In a servo motor, the rear bearing's outer ring must be held so that it can't creep forward: an encoder disc beside it runs 0.5 mm from its sensor.

Take the bearing's front face as zero and measure forward, in mm. The bearing is 28 across. Its outer ring's face runs inward to 22.9 and its rotating inner ring is 17.1 across. It stands 0.15 proud of the bracket's floor. Three M2.5 screws come through the bracket from behind, on a 41 circle with the first at 90°, and their tips reach 2.5. There is no room for nuts. The potted winding begins at 3. Outside radius 24 it rises to 2.2 over part of the way round, but its mould can leave room for this part. A loose earth wire, 2 thick, circles the part at radius 30.

The shaft can be pulled forward with 68 N. The air is dry, at up to about 100 °C. Quantity: 20,000 a year.

The screws come from behind and there is no room for nuts, so the plate itself has to be tapped. In 2.5 mm of S355 an M2.5 screw finds a full diameter of thread, and the plate's face stays 0.5 mm clear of the winding. It is stamped from sheet, tapped in a jig and zinc plated.

The hole is 24 mm. It bears on the outer ring from there to 28 mm and stays well clear of the inner ring. Because the bearing stands 0.15 mm proud, the screws load the ring before the plate could touch the floor.

A full disc would only add steel between the screws. I use a triangle with 7 mm corner radii: 4 mm of width at the middle of each side, and corners that reach radius 25, inside the earth wire. Where the winding rises to 2.2, a corner would run 0.3 mm into it, so the winding's mould must leave a recess there, down to 3 and 0.4 mm clear of the plate's edge. That keeps the 0.5 mm in front of the plate. The 68 N pull is 23 N a screw.

CAD program (OpenSCAD, mm):

```openscad
// Bearing retainer.

$fn = 96;
eps = 0.01;

SHOULDER_D = 24;
RETAINER_PCD = 41;
RETAINER_ANGLE = 90;
RETAINER_THICK = 2.5;
RETAINER_FLAT = 16;  // centre to each straight side
RETAINER_R = 7;
SCREW_D = 2.5;

module pattern(diameter, count, start) {
    for (k = [0 : count - 1])
        rotate([0, 0, start + 360 * k / count])
            translate([diameter / 2, 0, 0])
                children();
}

// A triangle with rounded corners
module outline() {
    hull()
        pattern(4 * (RETAINER_FLAT - RETAINER_R), 3, RETAINER_ANGLE)
            circle(r = RETAINER_R);
}

module hole(diameter) {
    translate([0, 0, -eps])
        cylinder(h = RETAINER_THICK + 2 * eps, d = diameter);
}

module retainer() {
    difference() {
        linear_extrude(height = RETAINER_THICK)
            outline();
        hole(SHOULDER_D);
        pattern(RETAINER_PCD, 3, RETAINER_ANGLE)
            hole(SCREW_D);
    }
}

retainer();
```
